Four capacitors in a motor drive form two pairs in series. One conductor joins the pairs at their midpoint and feeds it to a balancing board.

Datum: the middle of the four capacitors, with z = 0 on their terminals.

1. The terminals to join are at x = ±40, y = ±24.15, each 16 mm across with an M6 thread. The capacitors may stand slightly out of place.
2. The balancing board rests on an M4 pillar at x = -99, y = 0, which this part carries and connects. The pillar's shank needs a 7.1 mm hole.
3. An insulating film lies over this part and the negative conductor beside it, whose top is at z = 1.5. The film must lie flat.
4. The negative conductor's edge is at y = -44. Positive contacts 16 mm across stand at x = ±40, y = 55.85. Keep 5.5 mm from both.
5. Safety vents 7 mm across, at x = -62 and 18, y = ±40, must stay open.
6. Ripple current is an estimated 37 A.
7. 4,000 a year.

Film has to lie flat across two conductors, so this one is 1.5 mm thick like the level it must meet. It is a flat sheet of copper, cut by laser, deburred so that no edge cuts the film, and tinned.

The body is 104 x 72.3 mm and reaches 12 mm past each terminal's centre, so every contact face is fully covered. Current is no limit: across the full width, 37 A / 156 mm² is 0.24 A/mm².

The long edges, at y = ±36.15, are set by what lies beyond them. The vents begin at 36.5 and stay open. The negative conductor is 7.8 mm away, and the positive contacts 11.7 mm.

An ear 20 mm wide runs out to x = -109 and holds the board's pillar in its 7.1 mm hole. It needs little copper, since it only carries the balancing current.

The four M6 holes are 7 mm wide, so the plate fits capacitors that stand a little off their places.

The part in build123d (millimetres):

```python
"""Link midpoint plate."""

from build123d import *

HEIGHT = 680
CLEAR = {3: 3.4, 4: 4.5, 5: 5.5, 6: 6.6}  # clearance holes
LINK_STANDOFF_HOLE = 7.1
MAINS_X = -84
CHOKE_AT = (MAINS_X, 547)
BANK_AT, CAN_PITCH = (57, CHOKE_AT[1]), 80
CAN_TERMINALS = 31.7
LINK_T = 1.5
LINK_TAB_W = 24
BALANCE_AT = (-42, 500)
BALANCE_HOLES = [(-22, -38), (0, BANK_AT[1] - BALANCE_AT[1]), (22, -38)]  # on standoffs in the minus, midpoint and plus plates
EAR_W = 20
BANK_MINUS, BANK_LOW_MID, BANK_HIGH_MID, BANK_PLUS = (
    [(BANK_AT[0] + a * CAN_PITCH / 2, BANK_AT[1] + (b * CAN_PITCH + c * CAN_TERMINALS) / 2) for a in (-1, 1)] for b in (-1, 1) for c in (-1, 1))


def shifted(points, by):
    return [(x + by[0], y + by[1]) for x, y in points]


def level(z):
    """Sketch plane x, y."""
    return Plane.XY.offset(z)


def discs(plane, points, diameter):
    with BuildSketch(plane) as sketch:
        with Locations(*points):
            Circle(diameter / 2)
    return sketch.sketch


def outline(plane, points, radius=0):
    clockwise = sum((b[0] - a[0]) * (b[1] + a[1]) for a, b in zip(points, [*points[1:], points[0]])) > 0
    with BuildSketch(plane) as sketch:
        Polygon(*(points[::-1] if clockwise else points), align=None)
        if radius:
            fillet(sketch.vertices(), radius)
    return sketch.sketch


def pierce(sketch):
    extrude(sketch, HEIGHT, both=True, mode=Mode.SUBTRACT)


BALANCE_POSTS = MINUS_POST, MID_POST, PLUS_POST = shifted(BALANCE_HOLES, BALANCE_AT)

post, *bolts = shifted([MID_POST, *BANK_LOW_MID, *BANK_HIGH_MID], (-BANK_AT[0], -BANK_AT[1]))
half, end, ear = (CAN_PITCH + LINK_TAB_W) / 2, (CAN_PITCH - CAN_TERMINALS + LINK_TAB_W) / 2, EAR_W / 2
upper = [(half, end), (-half, end), (-half, ear), (post[0] - ear, ear)]
with BuildPart() as plate:
    extrude(outline(level(0), upper + [(x, -y) for x, y in upper[::-1]], 4), LINK_T)
    pierce(discs(level(0), [post], LINK_STANDOFF_HOLE))
    pierce(discs(level(0), bolts, CLEAR[6] + 0.4))

result = plate.part
```
